The case is the fixed body of a hollow joint reducer. Depths z count from the output face.
- Gearing: 70 needles, 3 x 21.8, turn in the case on a 102 circle, z 25 to 47. They bring it 1,000 N m in an emergency. The discs inside them swing out to 101 across.
- Bearings: rollers 7.5 thick run round 93 journals at z 10.5 to 18 and z 54 to 61.5, with up to 26.7 kN sideways on each row. Loose rings, 7 wide, lie between rollers and needles and push toward the middle with up to 17 kN.
- Host: 120 H7 bore ahead of a face at z 27.2; twelve M6 on a 132 circle, either screwed in from the front or bolted right through.
- Behind z 40: a cover bored 120, with four M4 on the same circle and a 2 mm O-ring. It feeds grease in at z 52 to 58, which must reach the needles. Air leaves past the case's rear end through the cover's vent, at z 60 to 66.
- Front seal: 100 x 108 x 4.

600 a year, dusty halls.

Rollers 7.5 thick on a 93 journal need a 108 track. Inside a 120 bore that leaves about 6 mm of wall, too little for separate bearing rings, so the case is the track itself: 100Cr6, turned from tube, hardened and ground.

A rib 22 long separates the tracks and holds the axial rings on its two faces. Its bore is 101.6, which clears the discs by 0.3. The needle seats are broached, then ground after hardening. Each wraps just past half of its needle, but its mouth is only 0.03 narrower than the needle, which deburring can take away. It is the discs that keep the needles from dropping inward.

The 108 track runs out to the nose and also seats the front seal. The flange is 145 across, 3 mm beyond the 7 mm bolt holes, and 12.8 thick. Clearance and tapped holes alternate with the cover's M4 and a few locating holes, 36 places in all.

Grease collects in a channel round the neck and runs down a slanted 2 mm hole, between two needles, into a 3 mm wide gallery behind them.

The part in build123d (millimetres):

```python
"""Case."""

import math
from build123d import *

LOBES = 69
NEEDLES = LOBES + 1
NEEDLE_CIRCLE = 102
NEEDLE_D = 3
SEAT_D = NEEDLE_D  # the half round in which a needle turns
FIT = 0.02  # on the diameter of a slip fit or a press fit
EDGE = 0.5  # chamfer of rims and lead-ins
BREAK = 0.3  # chamfer of small rims
HOLE_EDGE = 0.2  # chamfer of the large holes in the case flange
MIDDLE = 36
RIB_W = 22
MAIN_D = 7.5
RIB_Z = MIDDLE - RIB_W / 2
RACE_D = 108  # the output seal's seat, which runs on as the case's radial track; the seal's press tool stops on the nose
JOURNAL_D = RACE_D - 2 * MAIN_D
RING_BORE = JOURNAL_D + 0.4
OUTSIDE_D = 145
NOSE_Z, NOSE_D, NOSE_ROOT_D = 2.7, 111.6, 113.8
SPIGOT_Z, LEAD_D, PILOT_Z = 4.6, 119.5, 14
PILOT_D = 120  # h7, centres the case in the host's bore
FLANGE_Z, SEAM_Z = 27.2, 40
RIB_BORE = 101.6
RACE_LEAD = 1  # length of the lead-in at the rear track's mouth
NECK_D, CASE_END_Z = 119.9, 64  # the neck guides the cover on, and parts the fill port from the vent
ORING_CORD = 2
ORING_Z, GROOVE_W, GROOVE_D = 42.6, 2.65, 116.9
CHANNEL_Z, CHANNEL_WALL = 48.6, 2.5  # the channel's front wall stands square to the hole
FEED_D, FEED_L, FEED_SLANT, FEED_ANGLE = 2, 14, 24, 180 / NEEDLES  # it ends between two needles
GALLERY_D, GALLERY_W = 110, 3
CASE_CIRCLE = 132
MOUNT_HOLE, MOUNT_ANGLES = 7, range(20, 360, 30)  # for the host's M6 bolts
MOUNT_THREAD, MOUNT_THREAD_ANGLES = 6, range(10, 360, 30)
CASE_DOWEL, CASE_DOWEL_ANGLES = 7, (30, 90, 120, 210, 270, 300)
JIG_HOLE, JIG_ANGLES = 4, (0, 180)
SCREW_D = 4
SCREW_ANGLES = range(60, 360, 90)


def behind(z):
    """The depth of the same face in the rear half of the stack."""
    return 2 * MIDDLE - z


def polar(radius, angle):
    return radius * math.cos(math.radians(angle)), radius * math.sin(math.radians(angle))


def circle_of(diameter, angles):
    return [polar(diameter / 2, angle) for angle in angles]


def spaced(count):
    return [360 * k / count for k in range(count)]


MOUNT_SPOTS = circle_of(CASE_CIRCLE, MOUNT_ANGLES)
MOUNT_THREAD_SPOTS = circle_of(CASE_CIRCLE, MOUNT_THREAD_ANGLES)
CASE_DOWEL_SPOTS = circle_of(CASE_CIRCLE, CASE_DOWEL_ANGLES)
JIG_SPOTS = circle_of(CASE_CIRCLE, JIG_ANGLES)
SCREW_SPOTS = circle_of(CASE_CIRCLE, SCREW_ANGLES)
NEEDLE_SPOTS = circle_of(NEEDLE_CIRCLE, spaced(NEEDLES))


def section(corners):
    """Half a turned section, from (diameter, z) corners."""
    with BuildSketch() as half:
        Polygon(*[(d / 2, z) for d, z in corners], align=None)
    return Plane.XZ * half.sketch


def through_hole(d, length, edge):
    """A hole from z = 0 toward +z, chamfered at its mouth."""
    with BuildPart() as hole:
        revolve(section([(0, 0), (d + 2 * edge, 0), (d, edge), (d, length), (0, length)]), Axis.Z)
    return hole.part


def on_face(z, spots, backward=False):
    return [Location((x, y, z), (180 * backward, 0, 0)) for x, y in spots]


def slanted(along, across):
    """(diameter, z) from the rim of the grease channel: along the feed hole toward the gallery, and across it down the channel's wall."""
    (z_along, r_along), (r_across, z_across) = polar(along, FEED_SLANT), polar(across, FEED_SLANT)
    return PILOT_D - FIT - 2 * (r_along + r_across), CHANNEL_Z - z_along + z_across


CHANNEL_FLOOR_D, CHANNEL_FLOOR_Z = slanted(0, CHANNEL_WALL)
NECK_Z = CHANNEL_FLOOR_Z + (NECK_D - CHANNEL_FLOOR_D) / 2 / math.tan(math.radians(FEED_SLANT))
CASE_OUTSIDE = [
    (NOSE_D, NOSE_Z), (NOSE_ROOT_D, SPIGOT_Z), (LEAD_D - 2 * EDGE, SPIGOT_Z), (LEAD_D, SPIGOT_Z + EDGE),
    (LEAD_D, PILOT_Z), (PILOT_D, PILOT_Z + BREAK), (PILOT_D, FLANGE_Z),
    (OUTSIDE_D - 2 * EDGE, FLANGE_Z), (OUTSIDE_D, FLANGE_Z + EDGE), (OUTSIDE_D, SEAM_Z - EDGE), (OUTSIDE_D - 2 * EDGE, SEAM_Z),
    (PILOT_D - FIT, SEAM_Z), (PILOT_D - FIT, CHANNEL_Z), (CHANNEL_FLOOR_D, CHANNEL_FLOOR_Z), (NECK_D, NECK_Z),
    (NECK_D, CASE_END_Z - 3 * EDGE), (NECK_D - 2 * EDGE, CASE_END_Z)]
CASE_INSIDE = [
    (RACE_D + 2 * BREAK, NOSE_Z), (RACE_D, NOSE_Z + BREAK), (RACE_D, RIB_Z), (RIB_BORE + 2 * BREAK, RIB_Z), (RIB_BORE, RIB_Z + BREAK),
    (RIB_BORE, behind(RIB_Z + BREAK)), (RIB_BORE + 2 * BREAK, behind(RIB_Z)), (RACE_D, behind(RIB_Z)), (RACE_D, CASE_END_Z - RACE_LEAD), (RACE_D + 2 * EDGE, CASE_END_Z)]


def feed_point(along):
    """A point on the axis of the feed hole, so far in from the channel."""
    d, z = slanted(along, CHANNEL_WALL / 2)
    return Vector(*polar(d / 2, FEED_ANGLE), z)


# Each seat is broached, and after hardening generated in eight strokes that touch its half round, 0.013 deeper between them, instead of being form-ground
with BuildPart() as case:
    revolve(section(CASE_OUTSIDE + CASE_INSIDE[::-1]), Axis.Z)
    with BuildSketch(Plane.XZ):
        with Locations((GROOVE_D / 2, ORING_Z)):
            Rectangle(ORING_CORD, GROOVE_W, align=(Align.MIN, Align.CENTER))
        with Locations((GALLERY_D / 2, MIDDLE)):
            Rectangle((GALLERY_D - RING_BORE) / 2, GALLERY_W, align=(Align.MAX, Align.CENTER))
    revolve(axis=Axis.Z, mode=Mode.SUBTRACT)
    with BuildSketch(Plane.XY.offset(RIB_Z)):
        with Locations(*NEEDLE_SPOTS):
            Circle(SEAT_D / 2)
    extrude(amount=RIB_W, mode=Mode.SUBTRACT)
    with BuildSketch(Plane(feed_point(-EDGE), z_dir=feed_point(FEED_L) - feed_point(0))):
        Circle(FEED_D / 2)
    extrude(amount=FEED_L + EDGE, mode=Mode.SUBTRACT)
    for spots, d in ((MOUNT_SPOTS, MOUNT_HOLE), (CASE_DOWEL_SPOTS, CASE_DOWEL)):
        hole = through_hole(d, SEAM_Z - FLANGE_Z, HOLE_EDGE)
        with Locations(*on_face(FLANGE_Z, spots)):
            add(hole, mode=Mode.SUBTRACT)
    with BuildSketch(Plane.XY.offset(FLANGE_Z)):
        for spots, d in ((MOUNT_THREAD_SPOTS, MOUNT_THREAD), (SCREW_SPOTS, SCREW_D), (JIG_SPOTS, JIG_HOLE)):
            with Locations(*spots):
                Circle(d / 2)
    extrude(amount=SEAM_Z - FLANGE_Z, mode=Mode.SUBTRACT)

result = case.part
```
